Three shafts run inside one another through the robot's forearm. This is the motor-side half of the middle one. It turns at 3,000 rpm with up to 22 N m.

Measured from its rear end:
- A belt pulley with a 30 mm bore sits on the first 25 mm and must not slip.
- Two needle bearings of 30 mm bore and 16 mm length run directly on the outside, from 29 and from 618 mm. They are slid on from the rear.
- A needle cup, 21 mm outside and 16 mm long, sits in the rear mouth and carries the 15 mm shaft within, which turns at its own speed.
- At 647 mm begins the front half, with a socket of 25 mm bore, 30 mm deep. The two halves are never parted again.

The tube around it has a bore of 35 mm. 400 pieces a year.

Needles run straight on this tube, so it is made of 100Cr6. It is sawn from tube of 32 mm outside, turned over its whole length, hardened at the raceways and ground.

One diameter of 30 mm serves pulley and needles alike, and keeps 2.5 mm from the outer tube. The bore of 19 mm leaves 2 mm round the inner shaft. A cone of 4 mm at the rear end leads the rings of needles on.

The cup's seat is 21 mm wide and 17 mm deep, with a shoulder behind it. Part of the keyseat lies over that seat, so the key is only 6 × 4 mm and sunk 2.2 mm. About 2.3 mm of wall remain there.

At the front a spigot, 29.5 mm long and 0.05 mm larger than its socket, is shrunk in. This needs no key or pin in a thin wall. Even on the spigot's section the torque makes only 11 N/mm².

CAD program (FreeCAD, mm):

```python
"""A5 rear tube."""

import math
import FreeCAD as App
import Part
from FreeCAD import Vector

PRESS = 0.012  # k5 seats of bearings and keyed hubs
SPIGOT_FIT = 0.05  # between the halves of a drive tube
LEAD_IN = 0.5
SEAL_LEAD, SEAL_LEAD_ANGLE = 4, 20  # the cone over which a seal or a ring of needles slides on
SEAL_FLARE = SEAL_LEAD * math.tan(math.radians(SEAL_LEAD_ANGLE))
KEY = (6, 4, 16, 2.2)  # DIN 6885: width, height, length, depth; a smaller key for the thin wall
A5_SHAFT_X = -157
A5_JOINT = 490
A5_STOCK = (32, 19)
A5_SOCKET = (25, 30)
A5_CUP = (21, 17)
REAR_KEY = (30, 13, 22)  # shaft, height of the keyseat's middle, length


def lathe(section):
    """Revolves (radius, z) corners about z."""
    points = [Vector(r, 0, z) for r, z in section]
    face = Part.Face(Part.makePolygon(points + points[:1]))
    return face.revolve(Vector(0, 0, 0), Vector(0, 0, 1), 360)


def keyseat(shaft, z, length):
    """The round-ended pocket for a key, which opens toward +X."""
    r = KEY[0] / 2
    level = shaft / 2 + 1
    low, high = z - length / 2 + r, z + length / 2 - r
    outline = Part.Wire([
        Part.LineSegment(Vector(level, r, low), Vector(level, r, high)).toShape(),
        Part.Arc(Vector(level, r, high), Vector(level, 0, high + r), Vector(level, -r, high)).toShape(),
        Part.LineSegment(Vector(level, -r, high), Vector(level, -r, low)).toShape(),
        Part.Arc(Vector(level, -r, low), Vector(level, 0, low - r), Vector(level, r, low)).toShape(),
    ])
    return Part.Face(outline).extrude(Vector(-KEY[3] - 1, 0, 0))


shoulder = A5_JOINT - A5_SHAFT_X
top = shoulder + A5_SOCKET[1] - LEAD_IN
outer = (30 + PRESS) / 2
spigot = (A5_SOCKET[0] + SPIGOT_FIT) / 2
cup = A5_CUP[0] / 2
bore = A5_STOCK[1] / 2

tube = lathe([
    # outside, from z = 0 up
    (outer - SEAL_FLARE, 0),
    (outer, SEAL_LEAD),
    (outer, shoulder - LEAD_IN),
    (outer - LEAD_IN, shoulder),
    (spigot, shoulder),
    (spigot, top - LEAD_IN),
    (spigot - LEAD_IN, top),
    # inside, from the top down
    (bore + LEAD_IN, top),
    (bore, top - LEAD_IN),
    (bore, A5_CUP[1]),
    (cup, A5_CUP[1]),
    (cup, LEAD_IN),
    (cup + LEAD_IN, 0),
])

result = tube.cut(keyseat(*REAR_KEY))
Part.show(result)
```
